Hung on the back of a robot's lever, this weight balances the upper arm and nearly half of its load. The lever turns about the shoulder axis; its flat seat for the weight stands 885 mm behind that axis, about 200 mm wide and from 120 to 350 mm above it, and takes eight M20 screws in two rows 158 mm apart, and two Ø10 dowels. The weight should bring about 790 kg with its centre some 1.13 m behind the axis and 0.33 m above it, and be trimmed to the mass asked for. Users may want to add weights later. With the upper arm raised, posts on the robot's base pass close beneath the weight as the robot turns. The foundry can't pour sound sections much over 60 mm, and 150 are needed a year.

The centre of mass lies only 245 mm behind the seat, so the body can be about 490 mm deep. To hold 790 kg it then has to be wide: 1,000 mm, with a roughly triangular section. Two lobes under its front add iron, and stand 548 mm apart so that the posts on the base pass between them.

Solid iron would be several times too thick for the foundry. I cast a grey iron shell, which needs weight more than toughness, round one stout core; its end walls are 58 mm. Two mouths in the underside, each 90 × 200 mm, carry the core, let the sand out and let the filling in. About 49 litres of steel shot in resin at 6 kg a litre adds some 296 kg to an estimated 495 kg of iron, and is weighed in to trim the mass.

Only the front seat is milled. Threads in both ends take plugs or added weights, and two square niches underneath seat the clamping screws.

The part in FreeCAD (millimetres):

```python
"""Counterweight."""

import math
import FreeCAD as App
import Part
from FreeCAD import Vector

FORE, AFT, FAR, NEAR, UP = Vector(1, 0, 0), Vector(-1, 0, 0), Vector(0, 1, 0), Vector(0, -1, 0), Vector(0, 0, 1)
SIDES = (NEAR, FAR)
XY = App.Rotation()
XZ = App.Rotation(Vector(1, 0, 0), 90)
YZ = App.Rotation(Vector(1, 1, 1), 120)


def polar(radius, angle):
    return radius * math.cos(math.radians(angle)), radius * math.sin(math.radians(angle))


def spaced(count, start=0):
    return [start + 360 * k / count for k in range(count)]


def ring(centre, circle, angles):
    """Points on an upright circle that faces across the robot."""
    return [centre + Vector(x, 0, z) for x, z in (polar(circle / 2, a) for a in angles)]


def moved(points, way, distance):
    return [p + way * distance for p in points]


CLAMP_D = 9  # clamping holes
DOWEL_D = 10
DOWEL_LENGTH = 24

WEIGHT_SEAT = -885
WEIGHT_BOLTS = [Vector(WEIGHT_SEAT, y, z) for y in (-79, 79) for z in (150, 205, 260, 315)]
WEIGHT_DOWELS = [Vector(WEIGHT_SEAT, 0, z) for z in (150, 240)]
WEIGHT_HALF, WEIGHT_CORE = 500, 86
WEIGHT_SECTIONS = [  # outlines at even steps from the middle to the end
    [(-1376, 340), (-1256, 518), (-1130, 520), (-918, 408), (-924, 198), (-1180, 188), (-1362, 170)],
    [(-1366, 335), (-1257, 518), (-1126, 519), (-918, 407), (-925, 204), (-1165, 186), (-1350, 160)],
    [(-1346, 322), (-1262, 516), (-1120, 515), (-921, 401), (-926, 220), (-1130, 186), (-1326, 144)],
    [(-1312, 308), (-1268, 513), (-1135, 515), (-927, 392), (-927, 252), (-1108, 200), (-1293, 149)],
    [(-1270, 290), (-1283, 506), (-1228, 515), (-944, 375), (-930, 282), (-1103, 218), (-1254, 161)]]
WEIGHT_MIDDLE = [(-1380, 168, 30), (-1380, 348, 15), (-1256, 531, 20), (-1130, 533, 20), (-908, 418, 15), (-912, 116, 12), (-962, 122, 20), (-1050, 188, 40), (-1180, 180, 40)]
WEIGHT_LOBE, WEIGHT_LOBES = [(-1130, 204), (-1013, 132, 20), (-944, 126, 12), (-924, 168, 12), (-940, 250), (-1130, 230)], (274, 330)
WEIGHT_EXTRA = Vector(-1167, 0, 361)  # middle of the tapped holes for added weights
WEIGHT_WALL = 58
WEIGHT_ROOM = [
    [(-1325, 325), (-1230, 470), (-1140, 470), (-965, 380), (-965, 240), (-1180, 240), (-1320, 225)],
    [(-1290, 315), (-1222, 457), (-1135, 457), (-980, 368), (-982, 265), (-1145, 244), (-1280, 214)],
    [(-1232, 302), (-1226, 458), (-1188, 456), (-992, 352), (-988, 312), (-1120, 266), (-1224, 228)]]
WEIGHT_MOUTH = (-1250, -1160)
WEIGHT_MOUTHS = (130, 330)
WEIGHT_NICHE, WEIGHT_NICHES = [(-1225, 130), (-1225, 191), (-1100, 191), (-1100, 130)], (392, 446)  # square seats for the clamping screws
WEIGHT_CUTS = [  # way out of the metal, mouths, diameter, depth
    (FORE, [Vector(WEIGHT_NICHE[0][0], side * y, 177) for side in (-1, 1) for y in (407, 431)], CLAMP_D, 70 + 0.5),
    (FORE, WEIGHT_BOLTS, 20, 40),
    (FORE, WEIGHT_DOWELS, DOWEL_D, DOWEL_LENGTH / 2 + 1),
    *((side, moved(ring(WEIGHT_EXTRA, 166, spaced(3, 28)), side, WEIGHT_HALF), 20, 18) for side in SIDES),
    *((side, moved(ring(WEIGHT_EXTRA, 166, spaced(3, 88)), side, WEIGHT_HALF), 16, 35) for side in SIDES)]


def rounded(points, on, radius):
    """A closed outline through (x, y) or (x, y, corner radius)."""
    corners = [on.multVec(Vector(p[0], p[1], 0)) for p in points]
    runs = []
    for k, corner in enumerate(corners):
        r = points[k][2] if len(points[k]) > 2 else radius
        back, ahead = corners[k - 1] - corner, corners[(k + 1) % len(corners)] - corner
        half = back.getAngle(ahead) / 2
        setback = min(r / math.tan(half), 0.48 * back.Length, 0.48 * ahead.Length)
        back.normalize()
        ahead.normalize()
        crown = (back + ahead).normalize() * (setback * (1 - math.sin(half)) / math.cos(half))
        runs.append((corner + back * setback, corner + crown, corner + ahead * setback))
    edges = []
    for k, (start, crown, end) in enumerate(runs):
        edges.append(Part.LineSegment(runs[k - 1][2], start).toShape())
        edges.append(Part.Arc(start, crown, end).toShape())
    return Part.Wire(edges)


def rectangle(x0, x1, y0, y1):
    return [(x0, y0), (x1, y0), (x1, y1), (x0, y1)]


def slab(points, y0, y1, edge=0, radius=0):
    """A side outline (x, z), between two planes across the robot, with the edges of both ends rounded."""
    outline = rounded(points, App.Placement(Vector(0, min(y0, y1), 0), XZ), radius)
    body = Part.Face(outline).extrude(FAR * abs(y1 - y0))
    if edge:
        ends = [e for e in body.Edges if abs(e.Vertexes[0].Y - e.Vertexes[-1].Y) < 1e-6]
        body = body.makeFillet(edge, ends)
    return body


def block(x0, x1, y0, y1, z0, z1, radius=8):
    outline = rounded(rectangle(x0, x1, y0, y1), App.Placement(Vector(0, 0, z0), XY), radius)
    return Part.Face(outline).extrude(UP * (z1 - z0))


def machine(piece, cuts):
    """Takes the bores and holes out of the piece."""
    tools = [Part.makeCylinder(d / 2, depth + 1, p + way, way * -1) for way, points, d, depth in cuts for p in points]
    return piece.cut(tools)


def weight_body(sections, half, radius):
    steps = len(sections) - 1
    outlines = [rounded(sections[abs(k)], App.Placement(Vector(0, -half * k / steps, 0), XZ), radius) for k in range(-steps, steps + 1)]
    return Part.makeLoft(outlines, True, False, False, 8)


def weight_room(bottom):
    """The room in the counterweight, with its mouths down to a height."""
    room = weight_body(WEIGHT_ROOM, WEIGHT_HALF - WEIGHT_WALL, 12)
    room = room.fuse(block(-1010, -945, -60, 60, 185, 355, 15))  # behind the seat
    for side in (-1, 1):
        room = room.fuse(block(*WEIGHT_MOUTH, *sorted(side * y for y in WEIGHT_MOUTHS), bottom, 290, 25))
    return room


def counterweight_casting():
    """Grey iron. Filled, it turns the upper arm back with no load nearly as hard as the rated load turns it forward."""
    weight = weight_body(WEIGHT_SECTIONS, WEIGHT_HALF, 34)
    weight = weight.fuse(slab(WEIGHT_MIDDLE, -WEIGHT_CORE, WEIGHT_CORE, 5))
    seat = rounded(rectangle(-104, 104, 120, 370), App.Placement(Vector(WEIGHT_SEAT, 0, 0), YZ), 12)
    weight = weight.fuse(Part.Face(seat).extrude(AFT * 50))
    for side in (-1, 1):
        weight = weight.fuse(slab(WEIGHT_LOBE, *(side * y for y in WEIGHT_LOBES), 5, 8))
        weight = weight.cut(slab(WEIGHT_NICHE, *(side * y for y in WEIGHT_NICHES), 0, 4))
    return weight.cut(weight_room(120))


blank = counterweight_casting()

result = machine(blank, WEIGHT_CUTS)
Part.show(result)
```
